The camera on our drone's gimbal has to slide fore and aft by 20 mm each way, so that the crew can balance it. This part carries the camera and slides in a saddle.

Datum: the floor of the saddle's way, at mid-length. The way is 58 mm long, 14.5 mm deep and 44.2 mm wide. Over its lowest 4 mm it is undercut at 60°, to 48.8 mm at the floor. On one side, 7.5 mm up, an M3 thumb screw comes in 12 mm ahead of the middle and a sprung 3 mm pin 12 mm behind it.

The camera stands on top, held from below by a 1/4-20 screw with a 14 mm head, 3.5 mm high and 9 mm long under the head. Its socket is 6.5 mm deep. It weighs up to 3.6 kg, so 106 N at a hard landing, and it must not slide out if the screw is left loose.

A loose screw mustn't drop the camera, so the side groove is closed at both ends. It is 67 mm long, and the screw and the pin each stop the travel at one end, 20 mm from the middle. To take the plate out, the crew must back out the screw and pull the pin.

The plate is milled from 6061-T6, 76 mm long and 44 mm wide, with the matching 60° dovetail and 0.1 mm of play at each side. At full travel 47 mm of it is still in the way. It is 15 mm high and stands 0.5 mm proud, so the camera never rubs on the saddle.

A pocket from below leaves a 4 mm top. The camera screw's head disappears in it, and 5 mm of thread reaches the 6.5 mm socket. A 6.6 mm slot, 36 mm between end centres, suits different cameras.

The part in FreeCAD (millimetres):

```python
"""Sled. z = 0 lies 26 mm above the floor of the saddle's way, y = 0 at its mid-length; -y points ahead."""

from math import radians, tan

import FreeCAD as App
import Part
from FreeCAD import Vector

PLUNGER_PIN = 3
CAMERA_Z = -11
SLED, DOVETAIL_H, DOVETAIL_ANGLE = (44, 76, 15), 4, 60
SLED_TRAVEL = 20
SLED_LOCK_Y = 12
SLED_GROOVE_Z = -18.5
SLED_GROOVE = (3.4, 3.2)
SLED_GROOVE_L = 2 * (SLED_LOCK_Y + SLED_TRAVEL) + PLUNGER_PIN

SLED_Z = CAMERA_Z - SLED[2]
DOVETAIL_W = DOVETAIL_H / tan(radians(DOVETAIL_ANGLE))


def dovetail(play, top):
    half = [(SLED[0] / 2 + DOVETAIL_W + play, SLED_Z), (SLED[0] / 2 + play, SLED_Z + DOVETAIL_H), (SLED[0] / 2 + play, top)]
    corners = half + [(-x, z) for x, z in reversed(half)]
    points = [Vector(x, -SLED[1] / 2, z) for x, z in corners]
    return Part.Face(Part.makePolygon(points + points[:1]))


def slot(length, width, height):
    """A slot of the given overall length along x, centred on the origin, rising from z = 0."""
    r = width / 2
    c = length / 2 - r
    edges = [
        Part.LineSegment(Vector(-c, -r, 0), Vector(c, -r, 0)).toShape(),
        Part.Arc(Vector(c, -r, 0), Vector(c + r, 0, 0), Vector(c, r, 0)).toShape(),
        Part.LineSegment(Vector(c, r, 0), Vector(-c, r, 0)).toShape(),
        Part.Arc(Vector(-c, r, 0), Vector(-c - r, 0, 0), Vector(-c, -r, 0)).toShape(),
    ]
    return Part.Face(Part.Wire(edges)).extrude(Vector(0, 0, height))


sled = dovetail(0, CAMERA_Z).extrude(Vector(0, SLED[1], 0))

pocket_l = SLED[1] - 10
pocket = Part.makeBox(32, pocket_l, SLED[2] - 4, Vector(-16, -pocket_l / 2, SLED_Z))
pocket = pocket.makeFillet(5.5, [e for e in pocket.Edges if e.BoundBox.ZLength > 1])
sled = sled.cut(pocket)

camera_slot = slot(36 + 6.6, 6.6, 4)  # for a 1/4-20 UNC camera screw
camera_slot.Placement = App.Placement(Vector(0, 0, CAMERA_Z - 4), App.Rotation(Vector(0, 0, 1), 90))
sled = sled.cut(camera_slot)

# length along y, width along z, depth along x
groove = slot(SLED_GROOVE_L, SLED_GROOVE[0], SLED_GROOVE[1])
groove.Placement = App.Placement(
    Vector(SLED[0] / 2 - SLED_GROOVE[1], 0, SLED_GROOVE_Z), App.Rotation(Vector(1, 1, 1), 120)
)
sled = sled.cut(groove).removeSplitter()

result = sled
Part.show(result)
```
